- Rear half of a toy fish that hangs by a magnet under a toy kitten's chin.
- Datum: x toward the tail, y up, z forward; the front half meets it at z 0.
- Front half's outline: x −24.5 to 35.4, body ±16.2 in y. It has a lip 1.4 mm deep, 1.03 to 1.98 mm under the skin, except along the upper edge from x −10.6 to 15.6, and bosses for 2.2 mm screws at (−17, 0) and (25, 0), ending at z −1.5. A thin blade on it ends 0.1 mm under the magnet and shuts it in.
- Chin's seat: 12.3 mm wide, centred on (6.8, 13.7, −8.2), facing down and 20 degrees forward. Its steel disc, 10 x 1 mm, lies flush with the surface.
- Chin's skin: close to a plane through (5.8, 14.2, −3.1), 28 degrees from level, facing down and forward. Beside the seat it bulges up to 0.15 mm past that plane.
- The fish hangs turned by 12 degrees, so for seat and skin "forward" is 12 degrees off z, toward −x.
- Magnet: 8 x 3 mm. Pull wanted: about 3 N. It must never come loose, even when the fish is dropped or pulled with 90 N.
- The fish should hang the same way each time.
- 100,000 per year.

A swallowed magnet is the danger, so it goes in from the joint side and can't leave through the outside. The half is moulded ABS with 2 mm walls and 5.8 mm deep.

Behind its upper edge stands a box 12 mm wide, cut off at the chin seat's slope. It fits that seat with 0.2 to 0.3 mm a side, draft included, which keeps the fish from turning. The magnet lies in it behind 0.89 mm of plastic and a film of cement. Should the cement fail, the front half's blade keeps it there. The wall is thin there because pull falls quickly with distance. I expect about 3.5 N, still to be tested.

The box is hollow toward the joint, so the mould's core forms the magnet's room without a slide.

A bevel along the upper edge clears the chin's skin, so that only the box touches. It lies 0.4 mm off the skin's plane: in that plane it would have no gap, and the chin's bulge beside the seat would run up to 0.15 mm into it. At the bulge 0.25 mm is left. At the joint the bevel takes up to 0.3 mm off this half's edge, from x −2 to 1. The front half's edge stands only about 0.15 mm from the chin there, so I ask its designer to carry the bevel on across that corner.

The edge is stepped for the front half's lip, which gives the cement a lapped seam, except for 26 mm along the box and the bevel, where the halves butt. Two screws back it up. Their heads sit in wells from behind, on floors 1.6 mm thick.

The part in build123d (millimetres):

```python
"""Fish back."""

import math
from build123d import *

DRAFT = 1  # degrees, on walls and ribs
WALL = 2  # of the fish
BOND = 0.06  # room for cement or adhesive
SMALL_SCREW = (2.2, 1.75, 2.5, 4.2)
LIP_HIGH = 1.4
REBATE = 0.95
GROOVE = (0.7, 0.3)  # width, depth
CHIN_AT, CHIN_TILT = (-66.4, 68.4), 62  # the fish's back edge is bevelled to clear the chin here
CHIN_ROOM = 0.4  # from the chin's plane to the bevel; the chin bulges up to 0.15 into it
MOUTH_AT = (-61.2, 67.9)
MOUTH_TILT = 70
FISH = [[(18.5, 10), (10, 14.6), (0, 16.2), (-11, 14.6), (-20.5, 8.6), (-24.5, 0), (-20.5, -8.6), (-11, -14.6), (0, -16.2), (10, -14.6), (18.5, -10)],
        [(18.5, -10), (25, -13.6), (31, -14.4), (35, -11), (35.4, -5), (33.6, 0)], [(33.6, 0), (35.4, 5), (35, 11), (31, 14.4), (25, 13.6), (18.5, 10)]]
FISH_HALF, FISH_EDGE = 5.8, 1.4
FISH_AT, FISH_YAW = (-70.6, 5, 54.2), 12
FISH_SCREWS, FISH_JOINT = [(-17, 0), (25, 0)], -1.5  # from behind; where the halves' bosses meet
MAGNET_WALL = 0.95
MOUTHPIECE = (12, 5.4, 9.6, 2.3)  # on the fish's back, round the magnet: its width, and how far it reaches behind, under and over the seat's middle


def moved(place, *point):
    return tuple((place * Pos(*point)).position)


def heading(place, *way):
    return tuple(Vector(moved(place, *way)) - place.position)


SIDE = Location(Plane.XZ)
CHIN, MOUTH = (Pos(x, 0, z) * Rot(0, -90 - tilt, 0) for (x, z), tilt in ((CHIN_AT, CHIN_TILT), (MOUTH_AT, MOUTH_TILT)))  # z out of the jaw
FISH_PLACE = Pos(*FISH_AT) * Rot(0, 0, FISH_YAW - 90) * SIDE


def polygon(*points):
    return [[a, b] for a, b in zip(points, points[1:] + points[:1])]


def outline(runs, z=0.0, grow=0.0):
    """A counter-clockwise wire through runs of points, which meet in corners; one run alone closes smoothly."""
    normal = lambda a, b: Vector(b[1] - a[1], a[0] - b[0]).normalized()
    if len(runs) == 1:
        run = runs[0]
        points = [Vector(*p, z) + normal(run[k - 1], run[(k + 1) % len(run)]) * grow for k, p in enumerate(run)]
        return Wire([Edge.make_spline(points, periodic=True)])
    corners = [(normal(*runs[k - 1][-2:]), normal(*run[:2])) for k, run in enumerate(runs)]
    corners = [Vector(*run[0], z) + (a + b) * (grow / max(1 + a.dot(b), 0.3)) for run, (a, b) in zip(runs, corners)]
    edges = []
    for k, run in enumerate(runs):
        points = [corners[k], *(Vector(*run[j], z) + normal(run[j - 1], run[j + 1]) * grow for j in range(1, len(run) - 1)), corners[(k + 1) % len(runs)]]
        edges.append(Edge.make_spline(points) if len(points) > 2 else Edge.make_line(*points))
    return Wire(edges)


def prism(runs, z0, z1, grow=0.0, draft=0.0):
    """The outline, grown, from z0 to z1; it narrows on its way by the draft."""
    if not draft:
        return Solid.extrude(Face(outline(runs, z0, grow)), (0, 0, z1 - z0))
    return Solid.make_loft([outline(runs, z0, grow), outline(runs, z1, grow - abs(z1 - z0) * math.tan(math.radians(draft)))], ruled=True)


def block(x0, x1, y0, y1, z0, z1, draft=0.0):
    return prism(polygon((x0, y0), (x1, y0), (x1, y1), (x0, y1)), z0, z1, draft=draft)


def post(at, d, z0, z1, draft=0.0):
    """A round post or hole of diameter d at z0, which narrows toward z1 by the draft."""
    plane, long = Plane((at[0], at[1], z0), (1, 0, 0), (0, 0, z1 - z0)), abs(z1 - z0)
    return Solid.make_cone(d / 2, d / 2 - long * math.tan(math.radians(draft)), long, plane) if draft else Solid.make_cylinder(d / 2, long, plane)


def flipped(shape, plane=Plane.XY):
    return shape.mirror(plane)


def fish_body(wall=0.0):
    top, edge = FISH_HALF - wall, FISH_EDGE - 0.6 * wall
    return Solid.make_loft([outline(FISH, 0, -wall), outline(FISH, top - edge, -wall - 0.1), outline(FISH, top, -wall - 0.1 - edge)], ruled=True)


def fish_marks():
    wide = GROOVE[0]
    with BuildSketch(Plane.XY.offset(FISH_HALF - GROOVE[1])) as marks:
        with Locations((-18, 1)):  # eye
            Circle(3.3)
            Circle(3.3 - wide, mode=Mode.SUBTRACT)
            Circle(1.2)
        for centre, radius, start, turn in (((-37, 2), 27, -25, 48), ((-7, 0.7), 4.6, -100, 200)):  # gill and fin
            with BuildLine(mode=Mode.PRIVATE) as line:
                CenterArc(centre, radius, start, turn)
            SlotArc(line.line.edge(), wide)
        for side in (1, -1):  # rays of fin and tail
            with Locations((-6.4, 0.7 + 1.7 * side)):
                SlotOverall(2.4, wide)
            with Locations((27, 7 * side)):
                SlotOverall(11, 2, rotation=33 * side)
    return extrude(marks.sketch, 1, mode=Mode.PRIVATE)


def fish_rim(outer, inner, deep):
    """The lap of the seam; along the mouthpiece and the bevel the walls stay whole."""
    return prism(FISH, 0, -deep, -outer, -DRAFT * (outer < 1)) - prism(FISH, 1, -deep - 1, -inner) - block(-12 + deep, 17 - deep, 8, 20, -5, 5)


def seat_place():
    """In the fish: on the face that lies in the mouth's seat, z inward, y toward the front."""
    mouth = FISH_PLACE.inverse() * MOUTH
    inward = Vector(heading(mouth, 0, 0, 1))
    return Location(Plane(mouth.position, Vector(0, 0, 1).cross(inward), inward))


def mouth_square():
    """On the fish's parting, under the seat's middle and square to it."""
    seat = seat_place()
    return Location(Plane((seat.position.X, seat.position.Y, 0), heading(seat, 1, 0, 0), (0, 0, 1)))


def mouthpiece(z0, z1, wall=0.0):
    """The box round the magnet, cut off at the seat's slope; with wall, the room in it."""
    wide, _, under, over = MOUTHPIECE
    return mouth_square() * block(wall - wide / 2, wide / 2 - wall, wall - under, over - wall, z0, z1, 0.55) - seat_place() * block(-20, 20, -20, 20, (MAGNET_WALL - BOND) * wall / 1.75, -10)


def mouthpiece_end():
    return seat_place().position.Z - MOUTHPIECE[1]


def chin_bevel(wall=0.0):
    return FISH_PLACE.inverse() * CHIN * post((0, 0), 36, CHIN_ROOM + wall, -8)


def fish_well(at, grow=0.0):
    return post(at, SMALL_SCREW[3] + 0.5 + 2 * grow, FISH_JOINT - 1.6 * (grow == 0) - 0.8 * (0 < grow < 1), -10, -DRAFT)


with BuildPart() as back:
    add(flipped(fish_body()))
    add([chin_bevel(), flipped(fish_marks())], mode=Mode.SUBTRACT)
    add(mouthpiece(0, mouthpiece_end()))
    add(flipped(fish_body(WALL)).cut(chin_bevel(1.6), *(fish_well(p, 1.2) for p in FISH_SCREWS)), mode=Mode.SUBTRACT)
    add([mouthpiece(1, mouthpiece_end() + 1.3, 1.75), fish_rim(REBATE, 2.4, LIP_HIGH + 0.2)], mode=Mode.SUBTRACT)
    add([*(fish_well(p) for p in FISH_SCREWS), *(post(p, SMALL_SCREW[2], 0, -5) for p in FISH_SCREWS)], mode=Mode.SUBTRACT)

result = back.part
```
